We need a carrier for the elbow drive's end stop and home switch, inside the right cheek of a desktop robot. Datum: shoulder axis, x forward, z up, y left from the arm's middle.

- Two M3 screws come through the cheek at x −24.5, z −19 and −31.5. Spacers on them end at y −18.
- The stop is a 3 mm dowel at x −31.4, z −17.3. A crank between y −9 and −12 strikes it with 135 N.
- The switch is 5.8 mm thick, with a 2.6 mm wide roller in its middle that the same crank must press. Its M1.6 screws sit at x −34.75 and −28.25, z −27.55. It needs ±1.5 mm of setting in z.

Room: behind x −21.2 (a motor), z −36 to −10. 600 a year, dry indoor use.

Stop and switch belong on one piece, so that the switch can be set to the stop before the piece goes into the machine. It is a flat 6061-T6 plate, laser-cut, with the dowel's hole reamed to 2.98 mm for a press fit.

Thickness is the real choice. The crank strikes the dowel outside the plate, so the dowel levers in its hole. The hole's lead-in takes 0.3 mm of the grip. At 4 mm the edge pressure is 135 ÷ (3 × 3.7) × (1 + 6 × 5.35/3.7) = 118 MPa. At 3 mm it would be 233. The 4 mm plate also brings the switch's roller 2.2 mm over the crank's edge, where 3 mm would leave 1.2.

The two M3 holes are tapped, so no nuts are needed in the narrow space. The switch's holes are milled slots, 2 mm wide with 3 mm of travel. The front edge stands 0.3 mm off the motor.

The model, in FreeCAD:

```python
"""Switch plate. The origin is on the shoulder axis, in the plate's left face (the brief's y -14); x is forward, y up, z to the right."""

import math
import FreeCAD as App
import Part
from FreeCAD import Vector


def polar(r, angle, about=(0, 0)):
    return (about[0] + r * math.cos(math.radians(angle)), about[1] + r * math.sin(math.radians(angle)))


def ring(pcd, count, start=0, about=(0, 0)):
    return [polar(pcd / 2, start + 360 * k / count, about) for k in range(count)]


BEAM_RISE = 11  # degrees; added to an angle of FORE_RANGE, it gives the crank's slope
CRANK_R = 32  # from the shoulder axis to the middle of the crank's round tip
FORE_RANGE = (10, -80)  # the elbow drive's range in degrees; at the first the crank meets the dowel
FRAME_T = 4
M1_6 = 1.6
M2 = 2
M3 = 3
M4 = 4
CLEAR = {M1_6: 2, M2: 2.4, M3: 3.4, M4: 4.5}
LEAD = 0.3  # lead-in chamfer
DOWEL_D = 3
DOWEL_SEAT = 2.98
SWITCH_PLATE_SCREWS = [(-24.5, -19), (-24.5, -31.5)]
SWITCH_PLATE_OUTLINE = [(-21.5, -35, 1), (-21.5, -13.5, 1), (-35.5, -13.5, 1), (-35.5, -22, 1.5), (-38, -24, 1.5), (-38, -32, 1.5), (-32, -35, 1.5)]
SWITCH_PITCH = 6.5
ELBOW_SWITCH = (-31.5, -27.55)
ELBOW_SWITCH_HOLES = ring(SWITCH_PITCH, 2, 0, ELBOW_SWITCH)
SWITCH_SET = 1.5
CRANK_TIP_R = 4.5
ELBOW_STOP = polar(CRANK_TIP_R + DOWEL_D / 2, -105, polar(CRANK_R, FORE_RANGE[0] + BEAM_RISE + 180))


def rounded(corners):
    """A face through (x, y, radius) corners."""
    points = [Vector(x, y, 0) for x, y, r in corners]
    arcs = []
    for k, (x, y, r) in enumerate(corners):
        p = points[k]
        u = (points[k - 1] - p).normalize()
        v = (points[(k + 1) % len(points)] - p).normalize()
        half = u.getAngle(v) / 2
        setback = r / math.tan(half)
        middle = p + (u + v).normalize() * (r / math.sin(half) - r)
        arcs.append((p + u * setback, middle, p + v * setback))
    edges = []
    for k, arc in enumerate(arcs):
        edges.append(Part.Arc(*arc).toShape())
        edges.append(Part.LineSegment(arc[2], arcs[(k + 1) % len(arcs)][0]).toShape())
    return Part.Face(Part.Wire(edges))


def holes(spots, d):
    return [Part.makeCylinder(d / 2, FRAME_T, Vector(x, y, 0)) for x, y in spots]


def seats(spots, d, top):
    """Reamed bores with a lead-in on the face at z = top."""
    tools = []
    for x, y in spots:
        tools.append(Part.makeCylinder(d / 2, top - LEAD, Vector(x, y, 0)))
        tools.append(Part.makeCone(d / 2, d / 2 + LEAD, LEAD, Vector(x, y, top - LEAD)))
    return tools


def switch_slots(spots, travel, turn):
    """Slots for a switch's screws, through a piece that lies within 10 of z = 0."""
    r = CLEAR[M1_6] / 2
    along = Vector(*polar(travel, turn), 0)
    tip = Vector(*polar(travel + r, turn), 0)
    side = Vector(*polar(r, turn + 90), 0)
    slots = []
    for x, y in spots:
        c = Vector(x, y, -10)
        outline = Part.Wire([
            Part.LineSegment(c - along - side, c + along - side).toShape(),
            Part.Arc(c + along - side, c + tip, c + along + side).toShape(),
            Part.LineSegment(c + along + side, c - along + side).toShape(),
            Part.Arc(c - along + side, c - tip, c - along - side).toShape(),
        ])
        slots.append(Part.Face(outline).extrude(Vector(0, 0, 20)))
    return slots


plate = rounded(SWITCH_PLATE_OUTLINE).extrude(Vector(0, 0, FRAME_T))
plate = plate.cut(holes(SWITCH_PLATE_SCREWS, M3))
plate = plate.cut(seats([ELBOW_STOP], DOWEL_SEAT, FRAME_T))
plate = plate.cut(switch_slots(ELBOW_SWITCH_HOLES, SWITCH_SET, 90))

result = plate.removeSplitter()
Part.show(result)
```
